The pull handle of a swinging press-tool blade is a 45 mm long plastic grip, and this stud fixes it to the blade's end face. Both the blade and the grip have M8 threads 22 mm deep on the same axis, and the grip starts with a flat face 15 mm across; closed tubes slide off over the handle, so nothing may reach more than 11 mm from that axis. Operators may lean on any point of the grip with 200 N, and 100 studs a year are needed for dry, dusty shops.

A hand at the far end of the grip is the hard case. With a 6 mm collar between blade and grip the lever is 51 mm, so 200 N gives 10.2 N m. On the 6 mm thread relief that is 10,200/21.2 = 480 N/mm², too close to yield for plain carbon steel, hence 42CrMo4, quenched and tempered to a yield of at least 750 N/mm²; soft-annealed bar won't do. It is turned from bar in that state and zinc plated against rust.

The collar is 15 mm across, matching the grip's face and well inside the 11 mm radius. It seats on the blade's end and gives the grip a square face to tighten on.

Each end is 20 mm long: 17 mm of M8 and a 3 mm relief at the collar, so that the thread can run out and the collar can seat. A 4 mm hexagon socket in the grip's end drives the stud home before the grip covers it.

The model, in FreeCAD:

```python
"""Handle stud. z = 0 is the middle of the collar."""

import math

import FreeCAD as App
import Part
from FreeCAD import Vector

EDGE = 0.5
COLLAR_D, COLLAR_L = 15, 6
STUD_D, STUD_L, RELIEF_D, RELIEF_L = 8, 20, 6, 3
KEY_AF, KEY_DEPTH, PILOT_D, PILOT_DEPTH = 4, 4, 4.1, 6  # hexagon socket in the stud's end, under the grip


def hexagon_socket(across, depth, z=0, turn=30):
    radius = across / 2 / math.cos(math.pi / 6)
    angles = [math.radians(turn + 60 * i) for i in range(6)]
    points = [Vector(radius * math.cos(a), radius * math.sin(a), z) for a in angles]
    key = Part.Face(Part.makePolygon(points + points[:1]))
    return key.extrude(Vector(0, 0, -depth))


top = COLLAR_L / 2 + STUD_L

half = Part.makeCylinder(COLLAR_D / 2, COLLAR_L / 2)
half = half.multiFuse([
    Part.makeCylinder(RELIEF_D / 2, COLLAR_L / 2 + RELIEF_L),
    Part.makeCylinder(STUD_D / 2, STUD_L - RELIEF_L, Vector(0, 0, COLLAR_L / 2 + RELIEF_L)),
]).removeSplitter()
end_edges = [e for e in half.Edges if e.CenterOfMass.z > top - 0.01]
half = half.makeChamfer(2 * EDGE, end_edges)

stud = half.fuse(half.mirror(Vector(0, 0, 0), Vector(0, 0, 1)))
stud = stud.cut(Part.makeCylinder(PILOT_D / 2, PILOT_DEPTH, Vector(0, 0, top - PILOT_DEPTH)))
stud = stud.cut(hexagon_socket(KEY_AF, KEY_DEPTH, top, turn=0))

result = stud
Part.show(result)
```
